This part hinges the top of a lander's sprung leg strut to its post. The product has three, and one product is built a year.

- Datum: the centre of the mounting area on the post's flat front, which is 90 mm wide. The post has two M6 threads there, 9 mm above and below the datum.
- The strut ends in an eye 18 mm thick with a 16 mm radius, on a Ø10 x 40 dowel. The dowel lies level and parallel to the post's front.
- 22 mm from the pin the strut widens to a Ø90 shoulder, which must not touch the post or this part.
- The strut hangs 22.6° out from the post's front, and swings to 33° as the leg strokes.
- The strut pushes with up to about 700 N.
- Indoors or dry weather.

What sets the size is the strut's wide shoulder, not the load. At 22.6° its near corner lies 33 mm closer to the post than the pin does. I put the pin 44 mm out, which leaves 11 mm. The ears end in a 17 mm radius, 5 mm short of the shoulder.

The fork is milled from a 6061-T6 block; for three pieces that needs no tooling. It is 40 mm wide, so the dowel ends flush. The slot is 18.4 mm, which gives the eye 0.2 mm on each side. That leaves ears of 10.8 mm, and the pin's pressure is only 700 / (2 × 10 × 10.8) = 3.2 MPa. The ears are reamed to 10 H7. An m6 dowel is at best a light press there and may be 0.009 mm loose, so retaining compound keeps it in the ears; the eye turns on it.

Two M6 cap screws go through the 14 mm base from inside the slot, where a key reaches them before the strut is fitted. The part is painted white.

The model, in CadQuery:

```python
"""Clevis. Its origin is the datum on the post's front; z points out of that front, and y up it."""

import cadquery as cq

CLEAR = {2: 2.4, 2.5: 2.9, 3: 3.4, 4: 4.5, 5: 5.5, 6: 6.6, 8: 9}
LEAD = 0.5  # lead-in chamfer
PIN_D = 10
CLEVIS_W = 40
CLEVIS_H = 34
CLEVIS_GAP = 18.4
CLEVIS_REACH = 44
CLEVIS_BASE = 14
CLEVIS_SCREWS = (-9, 9)

gap = cq.Workplane("XY", origin=(0, 0, CLEVIS_BASE)).box(
    CLEVIS_GAP, CLEVIS_H, 100 - CLEVIS_BASE, centered=(True, True, False)
)

result = (
    cq.Workplane("YZ")
    .moveTo(-CLEVIS_H / 2, 0)
    .lineTo(CLEVIS_H / 2, 0)
    .lineTo(CLEVIS_H / 2, CLEVIS_REACH)
    .threePointArc((0, CLEVIS_REACH + CLEVIS_H / 2), (-CLEVIS_H / 2, CLEVIS_REACH))
    .close()
    .extrude(CLEVIS_W / 2, both=True)
    .cut(gap)
    .copyWorkplane(cq.Workplane("YZ", origin=(CLEVIS_W / 2, 0, 0)))
    .pushPoints([(0, CLEVIS_REACH)])
    .cskHole(PIN_D, PIN_D + 2 * LEAD, 90)
    .copyWorkplane(cq.Workplane("XY", origin=(0, 0, CLEVIS_BASE)))
    .pushPoints([(0, y) for y in CLEVIS_SCREWS])
    .hole(CLEAR[6], CLEVIS_BASE)
)
```
